- Holds up the rear of a driverless truck's bumper plate, one post on each side of the centreline.
- Datum: the axis of the bumper's M8 countersunk hole, at the bumper's top face. The screw comes from below.
- Above: the underside of a steel deck, 103 mm over the datum.
- Behind: a skirt of thin sheet, its inner face 17 mm from the axis.
- Outboard: a safety scanner looks past from 7.5 mm off the axis, and nothing may stand in its view.
- Inboard: a lidar's window ends 42 mm from the axis.
- Load: the bumper weighs about 13 kg and hangs on eight screws; expect knocks from behind. It must come off for repair.
- Yearly need: 400.

The scanner's view sets the thickness. With the screw in the middle, the post can be at most 15 mm thick before it enters the view, and 15 mm leaves 3.5 mm of steel on each side of an M8 thread. The other way there is more room, so the post is 32 mm deep along the truck, in line with the knocks, and stays clear of the skirt.

It is a 32 × 103 mm rectangle cut from 15 mm plate and welded under the deck. S235 is enough for an eighth of 13 kg. Knocks load it more: each kilonewton at the lower end bends the post with 40 N/mm² at the deck, against a yield point of 235. The M8 thread enters the lower end 16 mm deep, two diameters, and is tapped after welding. The bumper then drops off when its screws are out.

The model, in CadQuery:

```python
"""Bumper post: X runs toward the rear from the truck's load axle, Y up from the floor, Z across from the post's own side face. The brief's datum lies at (1206, 67, 7.5)."""

import cadquery as cq

PITCH = {3: 0.5, 4: 0.7, 5: 0.8, 6: 1, 8: 1.25, 10: 1.5, 12: 1.75, 16: 2, 20: 2.5}
DRILL_POINT, TAP_RUN_OUT = 0.3, 2.5  # in diameters and in pitches
SILL_TOP = 185
DECK_T = 15
DECK_LOW = SILL_TOP - DECK_T
BUMPER_Z = 59
BUMPER_T = 8
BUMPER_TOP = BUMPER_Z + BUMPER_T
POST_X, POST_T = (1190, 1222), 15


def tapped(at, d, depth):
    """A blind thread along +Y, with its tap drill."""
    core, bottom = (d - PITCH[d]) / 2, depth + TAP_RUN_OUT * PITCH[d]
    section = [(0, 0), (d / 2, 0), (d / 2, depth), (core, depth), (core, bottom), (0, bottom + 2 * DRILL_POINT * core)]
    return cq.Workplane("XY", origin=at).polyline(section).close().revolve(360, (0, 0), (0, 1))


result = (
    cq.Workplane("XY", origin=(POST_X[0], BUMPER_TOP, 0))
    .box(POST_X[1] - POST_X[0], DECK_LOW - BUMPER_TOP, POST_T, centered=False)
    .cut(tapped((sum(POST_X) / 2, BUMPER_TOP, POST_T / 2), 8, 16))
)
```
